We need the strip that goes onto the tool wall first and then carries a 60 kg load port while it is levelled. Measure from the row of tool bolts and the centre line.

The bolts are M8, at 143 and 215 mm either side. The port's plate is 12 mm thick, lies against the same wall, and has its lower edge 47 mm above the row. Two jack blocks sit on the front faces, each held by two M5 screws 35 mm above the row, at 128 and 158 mm either side. Three tie plates join strip and port. Their M5 screws sit 28 mm above the row, 13 mm either side of the centre and of ±188 mm, and let the port shift 5 mm either way against the strip.

Until the top bolts are in, the ties also take 48 N m. The port must be adjustable by 10 mm up and down. Room: 490 mm wide, down to 25 mm below the row. 300 a year.

The front face must be flush with the port's plate, so the strip is 12 mm thick. It is milled from 6061-T6 plate, with M5 threads cut straight through.

The top edge stops 3 mm below the port's plate. That gap decides the bolt slots. Downwards, the port can sink only 3 mm towards the strip, so the strip itself must drop 7. Upwards, the ties give 5 mm and the strip gives the other 5. Each 9 mm wide slot therefore lets its bolt sit from 5 mm below to 7 mm above the nominal point.

The jacks stand directly above the inner bolts, so the weight goes straight to them and hardly bends the strip. Between jacks and centre the metal does little, and two pockets 78 x 37 mm leave 3 mm there. At 472 mm, the strip ends clear of the room's limits.

The model, in FreeCAD:

```python
"""Base strip. z counts from its lower edge, 13 mm below the row of tool bolts; x from the centre line; y from the tool wall, with the front face at -12."""

import FreeCAD as App
import Part
from FreeCAD import Vector

BACK = Vector(0, 1, 0)


def both(size, about=0):
    return (about - size, about + size)


def grid(us, vs):
    return [(u, v) for u in us for v in vs]


def row(count, pitch, about=0):
    return [about + (k - (count - 1) / 2) * pitch for k in range(count)]


CLEAR = {2: 2.4, 3: 3.4, 4: 4.5, 5: 5.5, 6: 6.6, 8: 9}
POCKET_R, POCKET_DEPTH = 9, {"plate": 9, "table": 7, "side": 11, "dock": 11, "door": 9}
FAB_FLOOR = -55
BOTTOM_BOLTS = grid(both(215) + both(143), [FAB_FLOOR + 68])  # SEMI E63, M8
WIDTH = 472
PLATE_T = 12
STRIP_Z, STRIP_SETTING = (0, 57), (-5, 7)  # the slots' end centres, from the nominal bolt
STRIP_POCKETS = [(both(39, x), (10, 47)) for x in both(74)]
JACK_X = both(143)
JACK_Z = 48
JACK_HOLES = grid(both(15), [0])
TIE_X = row(3, 188)
TIE_Z = STRIP_Z[1]
TIE_SLOTS = grid(both(13), [-16])


def on(seats, places):
    """The places (x, z), repeated about each of the seats."""
    return [(x + u, z + v) for x, z in seats for u, v in places]


def slot(x, low, high, d):
    """An upright slot through the plate, with its end centres at low and high."""
    r, y = d / 2, -PLATE_T
    outline = [
        Part.LineSegment(Vector(x + r, y, low), Vector(x + r, y, high)),
        Part.Arc(Vector(x + r, y, high), Vector(x, y, high + r), Vector(x - r, y, high)),
        Part.LineSegment(Vector(x - r, y, high), Vector(x - r, y, low)),
        Part.Arc(Vector(x - r, y, low), Vector(x, y, low - r), Vector(x + r, y, low)),
    ]
    return Part.Face(Part.Wire([c.toShape() for c in outline])).extrude(BACK * PLATE_T)


def pocket(us, vs, depth):
    """A pocket with round corners, sunk from the front of the plate."""
    box = Part.makeBox(us[1] - us[0], depth, vs[1] - vs[0], Vector(us[0], -PLATE_T, vs[0]))
    return box.makeFillet(POCKET_R, [e for e in box.Edges if e.BoundBox.YLength > depth / 2])


def drilled(places, d, depth):
    return [Part.makeCylinder(d / 2, depth, Vector(x, -PLATE_T, z), BACK) for x, z in places]


JACK_SEATS = grid(JACK_X, [JACK_Z])
TIE_SEATS = grid(TIE_X, [TIE_Z])

part = Part.makeBox(WIDTH, PLATE_T, STRIP_Z[1] - STRIP_Z[0], Vector(-WIDTH / 2, -PLATE_T, STRIP_Z[0]))
cuts = [slot(x, z + STRIP_SETTING[0], z + STRIP_SETTING[1], CLEAR[8]) for x, z in BOTTOM_BOLTS]
cuts += [pocket(us, vs, POCKET_DEPTH["plate"]) for us, vs in STRIP_POCKETS]
cuts += drilled(on(JACK_SEATS, JACK_HOLES) + on(TIE_SEATS, TIE_SLOTS), 5, PLATE_T)

result = part.cut(cuts)
Part.show(result)
```
